Ten quadcopters a year need a deck that carries their circuit boards on top and whose bare underside meets the ball gripped below. From its centre, M2.5 posts stand at (±48, ±18.5) and (±18.5, ±48), and on each of the four arm lines a folding bar, 25 mm wide with a 26 mm pin, swings in to 41.6 mm. On axes turned 45°, a computer has M2.5 holes at x −23.5 and −0.5, y ±29, two controllers share M2 holes 20 mm apart each way around (19, −12.5), and a power board has M2.5 holes at (38, 9) and (20.1, 31.6); solder tails stick out under the boards. A hard landing multiplies the boards' weight tenfold.

The load is light, but ten board screws at odd places need seats of different heights. Printing gives these in one piece, flat on the bed with the bosses up. I use ASA, which stands warm boards well.

The plate is 2.4 mm thick. Its bosses are 7 mm across and 1.4, 2 and 2.6 mm high, which keeps the solder tails off the plate. With the plate under it, even the lowest gives 3.8 mm of depth, enough for a 3 mm threaded insert. Screws cut straight into plastic would wear out after a few repairs.

A notch 30 mm wide on each arm line lets the folding bar through, with 2 mm beside its pin. Its floor lies 41 mm from the centre, 0.6 mm short of the bar. Between the notches the plate runs out to the posts. Apart from the screw heads at its edge and the open ends of the insert holes, the underside stays flat for the ball.

CAD program (CadQuery, mm):

```python
"""Lower plate. Notched for the folding bars; carries the boards on top, and its bare underside is the palm of the grip."""

import math
import cadquery as cq

ARMS = (0, 90, 180, 270)
LEAD_IN = 0.3
PLATE_TIP = 66
PLATE_TIP_W = 26
WAIST = 49
POST_AT = (48, 18.5)
POSTS = [(a * POST_AT[i], b * POST_AT[1 - i]) for i in (0, 1) for a in (1, -1) for b in (1, -1)]
DECK_T = 2.4
DECK_TIP = 54
NOTCH_X = 41
NOTCH_W = 30
M25_CLEAR = 2.9
M2_INSERT = 3
M25_INSERT = 3.5
SERVO_TURN = 45
STANDOFF_D, COMPUTER_LIFT, STACK_LIFT, POWER_LIFT = 7, 1.4, 2, 2.6  # the power board's solder tails end 1 above this plate
COMPUTER_AT = (-12, 0)
COMPUTER_HOLES = (58, 23)
STACK_AT = (19, -12.5)
STACK_HOLES = 20
POWER_AT = (4.5, 5)
POWER_HOLES = [(33.5, 4), (15.6, 26.6)]


def polar(radius, degrees):
    return radius * math.cos(math.radians(degrees)), radius * math.sin(math.radians(degrees))


def grid(at, size):
    return [(at[0] + a * size[0] / 2, at[1] + b * size[1] / 2) for a in (-1, 1) for b in (-1, 1)]


def plate_outline():
    """Four blunt corners with hollowed edges between them."""
    outline = cq.Workplane("XY").moveTo(PLATE_TIP, -PLATE_TIP_W / 2)
    for angle in ARMS:
        c, s = polar(1, angle)
        turned = lambda x, y: (x * c - y * s, x * s + y * c)
        outline = outline.lineTo(*turned(PLATE_TIP, PLATE_TIP_W / 2)).threePointArc(
            turned(*polar(WAIST, 45)), turned(PLATE_TIP_W / 2, PLATE_TIP)
        )
    return outline.close()


COMPUTER_SEATS = grid(COMPUTER_AT, COMPUTER_HOLES[::-1])
POWER_SEATS = [(POWER_AT[0] + x, POWER_AT[1] + y) for x, y in POWER_HOLES]
STACK_SEATS = grid(STACK_AT, (STACK_HOLES, STACK_HOLES))

plate = (
    plate_outline()
    .extrude(-DECK_T)
    .intersect(cq.Workplane("XY").box(2 * DECK_TIP, 2 * DECK_TIP, 4 * DECK_T))
)
notches = (
    cq.Workplane("XY", origin=(0, 0, -2 * DECK_T))
    .polarArray(NOTCH_X + PLATE_TIP / 2, 0, 360, len(ARMS))
    .rect(PLATE_TIP, NOTCH_W)
    .extrude(4 * DECK_T)
)
plate = plate.cut(notches).edges("|Z").fillet(1.5)
plate = plate.cut(
    cq.Workplane("XY", origin=(0, 0, -2 * DECK_T)).pushPoints(POSTS).circle(M25_CLEAR / 2).extrude(4 * DECK_T)
)

for seats, lift, insert_d in (
    (COMPUTER_SEATS, COMPUTER_LIFT, M25_INSERT),
    (POWER_SEATS, POWER_LIFT, M25_INSERT),
    (STACK_SEATS, STACK_LIFT, M2_INSERT),
):  # bosses with inserts
    seat_plane = cq.Workplane("XY").transformed(rotate=(0, 0, SERVO_TURN), offset=(0, 0, lift))
    plate = (
        plate.copyWorkplane(seat_plane)
        .pushPoints(seats)
        .circle(STANDOFF_D / 2)
        .extrude(-lift)
        .pushPoints(seats)
        .cskHole(insert_d, insert_d + 2 * LEAD_IN, 90)
    )

result = plate
```
